- Gives a clamping knob its thread on the outer tube of a telescopic slide. Each trainer has four such slides.
- Datum: the outer tube's flat outer face.
- The tube's wall is 2 mm thick, with a 13 mm hole for this part, which is welded on.
- The inner tube's face lies 5 mm below the datum. A plastic glide on the end of an inner tube must pass the hole freely.
- The knob is 40 mm across, with an M8 stud 20 mm long whose end presses on the inner tube.
- It is tightened by hand at every adjustment, for years of rental use.
- Needed: 4,000 a year.

A 2 mm wall holds hardly more than one and a half turns of an M8 thread, which would not last under a knob that is turned at every setting. The boss makes the thread 14 mm long.

Its height follows from the stud. With the stud's end on the inner tube, the knob's underside is 20 - 5 = 15 mm above the outer face. A boss 12 mm high leaves 3 mm for tightening.

A spigot of 12.8 mm centres it in the 13 mm hole, so welding needs no jig for position. The spigot is 2 mm long and ends flush with the inside of the wall, clear of whatever slides there. A 0.3 mm chamfer helps it in. The 18 mm body leaves a ledge of about 2.5 mm all round the hole for the weld.

It is turned from S235 bar, which welds readily to the tube, and tapped right through.

The model, in CadQuery:

```python
"""Knob boss."""

import cadquery as cq

TUBE_WALL = 2
d, high, spigot, thread = 18, 12, 13, 8
BOSS_PLAY, BOSS_CHAMFER = 0.2, 0.3

result = (
    cq.Workplane("XY")
    .circle(d / 2)
    .extrude(high)
    .faces("<Z")
    .workplane()
    .circle((spigot - BOSS_PLAY) / 2)
    .extrude(TUBE_WALL)
    .faces("<Z")
    .edges()
    .chamfer(BOSS_CHAMFER)
    .faces("<Z")
    .workplane()
    .hole(thread)
)
```
